This part ties together the front ends of a small tracked mower's two chassis side plates and carries its bumper. Heights are from the ground, sideways sizes from the centreline, depths back from the chassis front.

- Side plates: inner faces at ±314 mm, front edges from 266 to 348 mm high at depth 0. Welded to this part.
- Each plate's top is folded inward as a 4 mm rail: upper face at 348 mm, edge at ±274 mm, inside bend radius 4 mm.
- A tube 30 mm wide and 40 mm high lies in the corner under each rail and butts against this part from behind.
- Bumper: four M8 bolts at ±205 and ±255 mm, 295 mm high, against a flat front.
- Load: 1,750 N rearward, shared equally by the bolts, when the tracks push against an obstacle.
- Up to a height of 355 mm, lift parts stay 44 mm or more behind the front.
- Outdoor use; 500 a year.

The bumper's push bends this part backward between the two rail tubes. Each side takes 875 N, and the moment in the middle is 875 x 29 + 437 x 50 = 47 N m. A flat 4 mm strip 82 mm high has a section modulus of 219 mm³ and would see 216 MPa, almost the yield of S235. Folding a flange back along the top, 38 mm deep overall, raises the modulus to about 1,590 mm³ and brings the stress down to 30 MPa. It also stays 6 mm clear of the lift.

So it is an angle in 4 mm S235, laser-cut with its four 9 mm holes and folded once. The flange stops 0.5 mm short of each rail and lies flush with it for welding. The upright runs on to the side plates, but there its top drops to 339 mm, to clear the bend inside the rail.

The model, in build123d:

```python
"""Front cross member. An angle between the rails; its front face lies in x = 0."""

from build123d import *

CLEAR = {4: 4.5, 6: 6.6, 8: 9, 10: 11}  # clearance holes
plate = 4  # side plates, beams and brackets; the inside bend radius is one thickness throughout
frame_y = 318  # outer face of a side plate
inner_y = frame_y - plate
rail_top, rail_w = 348, 44
nose_low = 266
cross_w = 38
bumper_z = 295
bumper_bolt_ys = (-255, -205, 205, 255)
play = 0.5


def outline(plane, corners):
    """A closed outline; a corner's third number rounds it."""
    with BuildSketch(plane) as s:
        Polygon(*[c[:2] for c in corners], align=None)
        for c in corners:
            if len(c) > 2:
                fillet(s.vertices().sort_by_distance((c[0], c[1], 0))[0], c[2])
    return s.sketch


def folded(plane, line, t, r=None):
    """The section of a bent sheet: line is one face, and the metal lies to its left."""
    r = r or t
    ways = [(Vector(b) - Vector(a)).normalized() for a, b in zip(line, line[1:])]
    near, far = [], []
    for p, a, b in zip(line, ways[:1] + ways, ways + ways[-1:]):
        q = Vector(p) + Vector(-a.Y - b.Y, a.X + b.X) * (t / (1 + a.dot(b)))
        turn = a.cross(b).Z
        radii = [(), ()] if abs(turn) < 1e-9 else [(r + t,), (r,)] if turn > 0 else [(r,), (r + t,)]
        near.append((*p, *radii[0]))
        far.append((q.X, q.Y, *radii[1]))
    return outline(plane, near + far[::-1])


BASE = (Align.CENTER, Align.CENTER, Align.MIN)
CUT = Mode.SUBTRACT


def block(x0, x1, y0, y1, z0, z1, mode=Mode.ADD):
    with Locations(((x0 + x1) / 2, (y0 + y1) / 2, (z0 + z1) / 2)):
        Box(abs(x1 - x0), abs(y1 - y0), abs(z1 - z0), mode=mode)


def peg(d, start, end, mode=Mode.ADD):
    """A cylinder from one point to another."""
    way = Vector(end) - Vector(start)
    with Locations(Plane(start, z_dir=way)):
        Cylinder(d / 2, way.length, align=BASE, mode=mode)


with BuildPart() as p:
    extrude(folded(Plane.XZ, [(cross_w, rail_top), (0, rail_top), (0, nose_low)], plate), frame_y - rail_w - play, both=True)
    block(0, plate, -inner_y, inner_y, nose_low, rail_top - 2 * plate - 1)
    for y in bumper_bolt_ys:
        peg(CLEAR[8], (0, y, bumper_z), (plate, y, bumper_z), CUT)

result = p.part
```
